- Six in each air cylinder, so 30,000 a year. They hold the end caps to the barrel, and customers bolt the cylinder down through them.
- Datum: the face under the head, on the screw's axis.
- Cap: 3.5 mm thick under the head, hole 16.5 mm. The head lies in a pocket of 12 mm radius, 11 mm deep, and may not stand out of it.
- Barrel: M16 x 1.5 thread, 31 mm long, starting 3.5 mm below the datum. A second screw can enter it from the far end.
- Customer: an M10 bolt screws in from the head's side, or an M8 bolt passes right through.
- Load: 7 kN of impact shared by two screws, 3.5 kN each, at every stroke. The cap must stay seated after the joint has settled.

Thirty thousand a year of a headed, hollow shape suits cold heading, which also hardens the soft C10C steel. The M16 thread is rolled, the M10 tapped and the screw zinc plated.

Two screws share 31 mm of thread, so the shank is 18.5 mm long and each engages 15 mm. The head is 23 mm wide, to bear round the 16.5 mm hole, and 10.6 mm high, 0.4 mm below the pocket's rim. The socket has to be wider than the M10 thread below it. It takes a 14 mm hexagon key, and twelve points let the key enter every 30°.

Tightened to 50 N m, the screw clamps with about 50 / (0.18 × 0.016) = 17 kN. Between the two threads about 79 mm² of steel is left, so the stress is near 220 MPa. The short joint may lose 5 kN in settling; 12 kN against 3.5 kN keeps the cap seated.

CAD program (CadQuery, mm):

```python
"""Corner screw. The head bears on z = 0, the shank points down."""

import cadquery as cq

EDGE = 0.3  # broken edges
LEAD = 0.5  # lead-in of seats and threads
SCREW_HEAD_D, SCREW_HEAD_H, SCREW_HEAD_EDGE = 23, 10.6, 0.8
SOCKET_AF, SOCKET_MOUTH_D, SOCKET_MOUTH_H = 14 + 0.15, 16.6, 0.8  # twelve-point socket, with play for a 14 mm hexagon key
SOCKET_DEPTH = 6
SCREW_D = 16
SCREW_L = 18.5
SCREW_BLANK_D, SCREW_COLLAR, SCREW_NECK = 15, 1.8, 2.8
MOUNT_D = 10


def half_section(*points):
    """A half section for revolving about Z, from (radius, z) corners."""
    return cq.Workplane("XZ").polyline(points).close()


def hexagon(z, turn):
    """A hexagon prism of the socket, cut down from a face at z."""
    return (
        cq.Workplane("XY", origin=(0, 0, z))
        .polygon(6, SOCKET_AF, circumscribed=True)
        .extrude(-SOCKET_DEPTH)
        .rotate((0, 0, 0), (0, 0, 1), turn)
    )


def socket(z):
    """Twelve-point socket: two hexagons, 30 degrees apart."""
    return hexagon(z, 0).union(hexagon(z, 30))


head, r, blank, top = SCREW_HEAD_D / 2, SCREW_D / 2, SCREW_BLANK_D / 2, SCREW_HEAD_H
screw = half_section(
    (0, -SCREW_L), (r - 2 * LEAD, -SCREW_L), (r, 2 * LEAD - SCREW_L), (r, -SCREW_NECK), (blank, -SCREW_NECK), (r, -SCREW_COLLAR), (r, -EDGE), (r + EDGE, 0),
    (head - EDGE, 0), (head, EDGE), (head, top - SCREW_HEAD_EDGE), (head - SCREW_HEAD_EDGE, top),
    (SOCKET_MOUTH_D / 2, top), (SOCKET_AF / 2 - EDGE, top - SOCKET_MOUTH_H), (0, top - SOCKET_MOUTH_H),
).revolve(360, (0, 0, 0), (0, 1, 0))
screw = screw.cut(socket(top))

result = (
    screw.copyWorkplane(cq.Workplane("XY", origin=(0, 0, top - SOCKET_DEPTH)))
    .cskHole(MOUNT_D, MOUNT_D + 2 * EDGE, 90)
)
```
